On a home gym's base, a short column holds up the two swivelling pulleys of the fly station. It stands on the flat top of a 50 mm wide base tube and is welded to it. A 110 x 50 mm plate is welded on top, its underside 99 mm above the tube. A 5 mm cable runs lengthwise along the tube's centreline, 18 mm above it, straight through the column's place, and its 10 mm end stud must be threaded through at assembly. The pulleys pull up with 1.9 kN and forward with 1.9 kN, the latter 118 mm above the tube. Indoor use; 2,000 a year.

The cable passes where the column stands, so the column has to be hollow and open front and rear. I saw it from 50 x 50 x 2 mm S235 tube, which matches the base tube's width, and mill an arch through both walls from the bottom end. The arch is 26 mm wide, which leaves 8 mm on each side of the stud, and 75 mm high.

The weakest section is at the foot, where the arch has taken out the middle of two walls. The forward pull gives 1.9 kN x 118 mm = 220 N·m there. The remaining section modulus is 3.3 cm³, so bending is 67 MPa, and the upward pull adds 7 MPa. That is well under the 235 MPa yield, so the thin wall stays. The column is powder coated together with the base.

CAD program (CadQuery, mm):

```python
"""Pillar."""

import cadquery as cq

SQUARE = (50, 50, 2)
CORNER = 4
SLOT = 26
PILLAR = 99
PILLAR_SLOT = (-SLOT, 75)

w, h, wall = SQUARE
start, end = PILLAR_SLOT

# Stock along z
bore = (
    cq.Workplane("XY")
    .rect(w - 2 * wall, h - 2 * wall)
    .extrude(PILLAR)
    .edges("|Z")
    .fillet(CORNER - wall)
)
tube = cq.Workplane("XY").rect(w, h).extrude(PILLAR).edges("|Z").fillet(CORNER).cut(bore)

# Through the front and rear walls
slot = (
    cq.Workplane("XZ")
    .center(0, (start + end) / 2)
    .slot2D(end - start, SLOT, 90)
    .extrude(h, both=True)
)

result = tube.cut(slot)
```
